A hand lever opens a spreader's outlets through this arm. The lever's spindle is a level 16 mm bar. The arm turns with it and pushes a 16 mm rod that runs 265 mm below the spindle; the rod's M6 bolt must travel 110.6 mm, half to each side of the spindle, in a 6.6 mm wide slot. A spring also presses the arm's face with 1.6 kN against the end of a fixed 30 mm square bush around the spindle, so that friction holds the lever where it is left. The driver may pull 100 N at 380 mm from the spindle. Outdoors, near fertilizer, 800 a year.

The rod's travel sets the length. The bolt must be 265 mm below and 55.3 mm to the side at each end of the stroke, so its hole lies 270.5 mm from the spindle. The arm then swings 23.6 degrees, and the bolt dips less than 6 mm in between, which the rod takes by tilting slightly.

A 6 mm plate fits the 6.6 mm slot without rattling. It is about 39 mm wide at the spindle, which gives the friction face nearly the whole end of the bush, and tapers to about 25 mm at the rod. The driver's 38 N m bends it edgewise and causes less than 30 MPa.

It is laser-cut from S355 with a 16.2 mm hole, slipped on the bar and welded, since a clamped joint would work loose under the repeated reversals. Lever and arm are zinc plated after welding.

The part in CadQuery (millimetres):

```python
"""Blade."""

from math import hypot, radians, tan
import cadquery as cq

BUSH_Z = 525
DISH_Z = 262
SHUT_ANGLE = 40
SHUTTER_T = 3
SHUTTER_Z = DISH_Z - 3.3
ROD_Y = -152
ROD_Z = SHUTTER_Z + SHUTTER_T / 2
STROKE = -2 * ROD_Y * tan(radians(SHUT_ANGLE / 2))
BLADE_L = hypot(BUSH_Z - ROD_Z, STROKE / 2)
LEVER_D = 16
BLADE_T = 6

corners = [(-20, 22), (20, 22), (12, -BLADE_L - 12), (-12, -BLADE_L - 12)]

result = (
    cq.Workplane("XY")
    .polyline(corners)
    .close()
    .extrude(BLADE_T)
    .edges("|Z and >Y")
    .fillet(12)
    .edges("|Z and <Y")
    .fillet(10)
    .faces(">Z")
    .workplane(origin=(0, 0, 0))
    .pushPoints([(0, 0)])
    .hole(LEVER_D + 0.2)
    .pushPoints([(0, -BLADE_L)])
    .hole(6.2)
)
```
